- Outer layer of a terminal board on the bowed end of a transformer coil. It keeps four brass lugs from being pulled out.
- Datum: the bow's axis and the coil's mid-height. The coil is 84 mm high.
- The layer beneath has its outer face at 130.8 mm radius and holds the lugs' legs, 10.5 mm wide and 40 mm long. It is 2.4 mm thick, and cut through from its lower edge to each leg by a channel 4.4 mm wide for the lead.
- Lugs at ±4.75° and ±14.25°. Each has a plate 2.3 mm thick that sticks out through this part, its top 29.4 mm above mid-height, with a 2 mm inside bend radius below it.
- Sleeved leads up to 2.7 mm thick come over the lower rim to the bottom 8 mm of each leg. They are soldered there from outside, after the board is assembled.
- A taut cloth band covers everything later. Before it, stay within 134 mm radius, clear of the terminal screws.
- Pull on a lug: 80 N outward.
- 5,000 a year, class 105 insulation.

The lugs go in from behind, so this layer can hold them simply by having slots too small for their legs. Each slot is 10.7 x 4.5 mm: the plate's 2.3 mm plus its 2 mm bend, with 0.1 mm of play all round. Below it about 28 mm of solid board lies across the leg and takes the 80 N pull, backed by the cloth band.

Straight channels 4.4 mm wide run up from the lower edge under each lug and stop level with the top of the solder zone. They leave the joint open to the iron and to inspection, and the lead, 2.7 mm at most, lies sunk in the 4 mm of this layer and the one beneath instead of lifting the band.

I use 1.6 mm pressboard, which glues well and soaks up varnish. Its outside comes to 132.4 mm radius. The sheet spans 38° and the coil's full height, with about 11 mm between slots and 5.5 mm beyond the outer ones. It is die-cut flat, then rolled.

The part in FreeCAD (millimetres):

```python
"""Primary strip. The origin is the coil's centre: mid-height is z = 0, and the bow's axis stands at y = -50.

LUG_Z, FORK_Z and COIL_Z are heights above the transformer's feet.
"""

import FreeCAD as App
import Part
from FreeCAD import Vector

TONGUE = 57.15
HEIGHT = 152.4
LEG = TONGUE / 2
CORE_H = 5 * LEG
WINDOW_H = 3 * LEG
MID_Z = HEIGHT - CORE_H / 2
COIL_H, BOW_CENTRE = 84, 50
PAPER = 0.15
TUBE_WALL = 1.5
BARRIER_T = 0.5
ENAMEL = 0.12
EVEN, LAY = Vector(1, 1, 1), Vector(1, 1, 0.7)  # how a contour grows under paper, and under wire
BORE = Vector(29, 102, 1)  # 0.85 over the tongue, and at its corners 0.7 over the stack
TUBE = BORE + EVEN * TUBE_WALL


def wound(inner, count, gauge):
    """The outer contour of a winding on a contour."""
    layer = LAY * (AWG[gauge] + ENAMEL)
    pitch = layer + EVEN * PAPER
    return inner + pitch * (count - 1) + layer


AWG = {15: 1.45, 14: 1.63, 10: 2.59}
INNER_PRIMARY = wound(TUBE, 4, 15)
SECONDARY = wound(INNER_PRIMARY + EVEN * BARRIER_T, 3, 10)
OUTER_PRIMARY = wound(SECONDARY + EVEN * BARRIER_T, 4, 14)
COVER = OUTER_PRIMARY + EVEN * BARRIER_T
LINER_T = 0.5
COIL_Z = MID_Z - WINDOW_H / 2 + LINER_T + COIL_H / 2  # it sits on the lower yoke
LUG_T = 2.3
LUG_W = 10.5
LUG_LEG = 40
LUG_R = 2
LUG_Z = 110
LUG_STEP = 9.5
FORK_L = 8
FORK_Z = LUG_Z - LUG_LEG
BACKING_T, PAD_T, STRIP_T = 0.8, 2.4, 1.6
STRIP_R = COVER.y + BACKING_T + PAD_T
OPENING = LUG_T + LUG_R
BOARD_ARC = 38
LUG_PLAY = 0.1
CHANNEL_W = 4.4  # the leads lie in channels through pad and strip
LEAD_LIFT = 5
TERMINALS = {"H1": -1.5, "H3": -0.5, "H2": 0.5, "H4": 1.5}  # steps along the strip


def fan(steps, radius):
    """A place on the bowed back end of the coil, with its y pointing outward."""
    turn = App.Rotation(Vector(0, 0, 1), -steps * LUG_STEP)
    return App.Placement(Vector(0, -BOW_CENTRE, 0), turn) * App.Placement(Vector(0, radius, 0), App.Rotation())


def cutter(width, bottom, top):
    """A block through the strip, between two heights."""
    corner = Vector(-width / 2, -2 * STRIP_T, bottom - COIL_Z)
    return Part.makeBox(width, 4 * STRIP_T, top - bottom, corner)


# Each lug's opening with its lead's channel
cuts = []
for steps in TERMINALS.values():
    place = fan(steps, STRIP_R).toMatrix()
    channel = cutter(CHANNEL_W, COIL_Z - COIL_H / 2 - LEAD_LIFT, FORK_Z + FORK_L)
    opening = cutter(LUG_W + 2 * LUG_PLAY, LUG_Z - OPENING - LUG_PLAY, LUG_Z + LUG_PLAY)
    cuts += [channel.transformed(place), opening.transformed(place)]

profile = Part.Face(Part.makePolygon([
    Vector(0, 0, -COIL_H / 2),
    Vector(0, 0, COIL_H / 2),
    Vector(0, STRIP_T, COIL_H / 2),
    Vector(0, STRIP_T, -COIL_H / 2),
    Vector(0, 0, -COIL_H / 2),
]))
edge = profile.transformed(fan(BOARD_ARC / 2 / LUG_STEP, STRIP_R).toMatrix())
sheet = edge.revolve(Vector(0, -BOW_CENTRE, 0), Vector(0, 0, 1), BOARD_ARC)

result = sheet.cut(cuts)
Part.show(result)
```
